A depth camera in the head of a delivery robot looks down at the floor ahead, out of a hollow in the front cover. This part lines the hollow.

Datum: robot axis and floor; the front is toward -y, mm.

- Front cover: a cylinder, outside radius 204, 3 thick. Its opening runs from 801 to 915 high in the middle, is about 152 wide at 897 and about 137 at 815, and narrows inward. The lining is bonded to the cover's back.
- Camera: face 90 x 25, looking forward and down, 42 degrees from the vertical. The middle of its view enters the hollow at 897 high.
- A dark pane, 112 x 22 x 2, is glued in front of the camera; the camera sits 1.5 behind it.
- A sensor board stands at y -182, up to 797 high.
- Spray from cleaning. Number a year: 2,000.

The camera's angle sets the roof of the hollow: it slopes so that the pane lies flat on its back, square to the view. The hollow is 36 mm deep, and its curved floor falls toward the front, which drains it.

Made in one piece with the cover, these walls would thicken the visible skin at their roots and could show as sink marks. So it is a separate ABS moulding with 2.5 mm walls. It is pulled out toward the front, and all sides open that way.

The window is cut along the same pull, 104 mm wide and 11 mm high seen from the front, so it needs no slide. Along the sloping roof it measures 16.6 mm, and the pane overlaps it by about 3 mm above and below and 4 mm at the ends for the glue. A flange 2 mm thick along sides and foot follows the cover's 201 mm inner radius and takes the bond. Above 895 there is no flange: there the lining's front edge, about 3.3 mm high along the roof, butts on the cover's back and needs an unbroken bead of glue too, or spray gets in above the camera.

The model, in FreeCAD:

```python
"""Recess insert."""

import math
import FreeCAD as App
import Part
from FreeCAD import Vector

WALL = 3
ROOT_R = WALL / 2  # in the inside corners between moulded walls
FAR = 300  # beyond the front cover
HEAD_R = 204  # outside of the front cover
RECESS_ROOF = [(-204, 915), (-168, 883)]
RECESS_FLOOR = [(-175, 845), (-190, 815), (-204, 801), (-213, 795)]
RECESS_SIDES = [(-214, 94, 77), (-160, 62, 48)]  # y, half width above and below
RECESS_Z, RECESS_T = (785, 930), 2.5
RECESS_FLANGE_Z, RECESS_FLANGE_T = (798, 895), 2
WINDOW = (104, 11)
WINDOW_Z = 897


def block(x, y, z):
    """A box between the given limits."""
    return Part.makeBox(x[1] - x[0], y[1] - y[0], z[1] - z[0], Vector(x[0], y[0], z[0]))


def drum(radius):
    return Part.makeCylinder(radius, 4 * FAR)


def recess(inset=0):
    (y0, z0), (y1, z1) = RECESS_ROOF
    slope = (z0 - z1) / (y1 - y0)
    deep = (y1 + inset, z1 + inset * (math.hypot(1, slope) - slope))
    floor = [(y + inset * math.cos(math.radians(a)), z - inset * math.sin(math.radians(a))) for (y, z), a in zip(RECESS_FLOOR, (17, 38, 52, 58))]
    sections = []
    for y, above, below in RECESS_SIDES:
        above, below = above + 1.15 * inset, below + 1.15 * inset
        corners = [(-below, RECESS_Z[0]), (below, RECESS_Z[0]), (above, RECESS_Z[1]), (-above, RECESS_Z[1])]
        sections.append(Part.makePolygon([Vector(x, y, z) for x, z in corners + corners[:1]]))
    body = Part.makeLoft(sections, True, True)

    curve = Part.BSplineCurve()
    curve.interpolate([Vector(-FAR, y, z) for y, z in [deep] + floor])
    top = (floor[-1][0], deep[1] + slope * (deep[0] - floor[-1][0]))
    lines = Part.makePolygon([Vector(-FAR, y, z) for y, z in (floor[-1], top, deep)])
    profile = Part.Face(Part.Wire([curve.toShape()] + lines.Edges))
    body = body.common(profile.extrude(Vector(2 * FAR, 0, 0))).Solids[0]
    return body.makeFillet(ROOT_R + inset, [e for e in body.Edges if e.CenterOfMass.y > -HEAD_R])


def make_recess_insert():
    outside = recess(RECESS_T)
    behind_r = HEAD_R - WALL - RECESS_FLANGE_T
    behind = drum(behind_r).cut(outside).Solids[0]
    # the mouth of the recess, where it breaks through the drum
    mouth = [
        e for e in behind.Edges
        if e.CenterOfMass.y < -behind_r / 2
        and all(abs(math.hypot(v.X, v.Y) - behind_r) < 0.01 for v in e.Vertexes)
    ]
    behind = behind.makeFillet(ROOT_R, mouth)

    body = block((-RECESS_SIDES[0][1], RECESS_SIDES[0][1]), (-FAR, 0), RECESS_FLANGE_Z)  # flange along sides and foot, bonded to the front cover
    body = body.cut(behind)
    body = body.fuse(outside)
    body = body.common(drum(HEAD_R - WALL))
    body = body.cut(recess())

    window = block((-WINDOW[0] / 2, WINDOW[0] / 2), (-FAR, 0), (WINDOW_Z - WINDOW[1] / 2, WINDOW_Z + WINDOW[1] / 2))
    window = window.makeFillet(3, [e for e in window.Edges if e.BoundBox.YLength > FAR / 2])
    return body.cut(window)


result = make_recess_insert()
Part.show(result)
```
